Please design the post that holds up the track idler's guide on a small crawler. Each machine has two, so we need 600 a year.

Take the top of the track beam as datum. The beam is a 60 mm wide box section with 8 mm corner radii. The guide is a 50 mm square tube with 9 mm corner radii, 150 mm long, lying along the machine with its underside 93 mm above the beam. The post stands under its middle. Both neighbours are mild steel and will be welded.

The idler hangs ahead of the guide. In the worst case, with its tension spring pushed fully back, the track pulls the idler down with 5 kN at 183 mm ahead of the guide's middle. The spring's own thrust goes elsewhere. The post lives in mud and stones inside the track.

The load is mostly bending along the machine: 5 kN at 183 mm is 0.92 kN m. I use 40 × 80 × 4 mm box section with its 80 mm side lengthwise. Bending gives about 56 MPa and the direct load 6 MPa, low enough for shocks in S235. Turned crosswise, the same tube would bend at 85 MPa.

The 40 mm width sits on the beam's 44 mm flat and leaves 10 mm each side for the weld. At the top the guide's rounded corners leave a gap of less than 1 mm above the post's outer edges, which the weld fills.

Two square saw cuts 93 mm apart make the whole piece. It needs no holes, and either end can go up.

The part in OpenSCAD (millimetres):

```openscad
// Guide post.

$fn = 96;

IDLER = [1232, 288];
BEAM_Z = 130;
BEAM_SECTION = [60, 80, 4];
BEAM_TOP = BEAM_Z + BEAM_SECTION[1] / 2;
GUIDE_SECTION = [50, 50, 4.5];
POST_SECTION = [40, 80, 4];

eps = 0.01;

length = IDLER[1] - GUIDE_SECTION[1] / 2 - BEAM_TOP;

module rounded_rectangle(width, height, radius) {
    offset(r = radius)
        square([width - 2 * radius, height - 2 * radius], center = true);
}

module box_section(width, height, wall) {
    difference() {
        rounded_rectangle(width, height, 2 * wall);
        rounded_rectangle(width - 2 * wall, height - 2 * wall, wall);
    }
}

linear_extrude(height = length)
    box_section(POST_SECTION[0], POST_SECTION[1], POST_SECTION[2]);
```
